An illuminated sign stands on a kiosk's roof. Its coloured backing board carries separate glowing areas; this is the right-hand one.

Datum: the board's bottom edge and the sign's centre line, in mm. The board's right part is a union of rounded rectangles standing on y = 0 (x range, height, corner radius):
- -92 to 61, 156, R68
- 0 to 152, 157, R36
- 107 to 279, 157, R30
- 239 to 340, 159, R40
- 300 to 404, 158, R44
- 345 to 467, 110, R20
- 400 to 497, 160, R44

Requirements:
- Follow this outline, leaving a visible coloured border.
- Stay clear of a glowing area whose edge runs through (-143, 0) and (-24, 210).
- Cover a 74 x 20 pocket centred at (190, 75); its 2 W LED module lies 2 mm below the board's front.
- Hide the module and spread its light.
- Indoors; 200 a year.

The face has to pass light yet hide its source, so I cut it from opal acrylic. At 200 a year a laser follows this outline without a tool.

Each rectangle is drawn in by 12 mm on every side before they are joined. That leaves the coloured border, and the seven blocks still overlap, so the face stays one piece: 565 mm long and 136 mm high. Corner radii shrink by the same 12 mm, which keeps the border even round them. The nearest point to the neighbouring glowing area is about 4 mm away.

The sheet is 8 mm thick and has no holes. Its flat back is to be glued to the board along the outer 8 mm, closing a lit recess that the board still lacks. A single module in the 74 x 20 pocket can't light the full length. The sheet would lie flat on the board all round the pocket, and its ends are 233 and 258 mm away, about 30 times its thickness, so only a patch round the pocket would glow and the ends would stay dark. I therefore ask the board's designer to widen the pocket to a recess 8 mm deep behind the whole face, up to 8 mm from its edge, with LED strip on the floor in rows 20 mm apart in place of the module. That takes about 3 m of strip, or 15 W at 5 W a metre. With the 4 W of the sign's other two modules it draws 1.6 A at 12 V, within their 2 A fuse. The recess leaves 12 mm of the 20 mm board, and the M5 x 16 screws that hold it from behind at (100, 30) and (400, 30) reach 13 mm into it through their 3 mm bracket. I ask for M5 x 12 at these two, which reach 9 mm, so their tips stay clear of the strip. Until the board has the recess, the strip and these screws, the need to spread the light is missed. How even that looks has to be tried on a sample.

CAD program (OpenSCAD, mm):

```openscad
// Sign right face.

$fn = 192;

SIGN_FACE = 8;
SIGN_RIM = 12;
// [x0, x1, height, corner radius]
SIGN_RIGHT = [
    [-92, 61, 156, 68],
    [0, 152, 157, 36],
    [107, 279, 157, 30],
    [239, 340, 159, 40],
    [300, 404, 158, 44],
    [345, 467, 110, 20],
    [400, 497, 160, 44]
];

module rounded(w, h, r, at = [0, 0], inset = 0) {
    corner = max(r - inset, 3);
    translate(at)
        offset(r = corner)
            square([w - 2 * (inset + corner), h - 2 * (inset + corner)], center = true);
}

module sign_blocks(blocks, inset) {
    for (b = blocks) {
        x0 = b[0];
        x1 = b[1];
        h = b[2];
        r = b[3];
        rounded(x1 - x0, h, r, [(x0 + x1) / 2, h / 2], inset);
    }
}

linear_extrude(height = SIGN_FACE)
    sign_blocks(SIGN_RIGHT, SIGN_RIM);
```
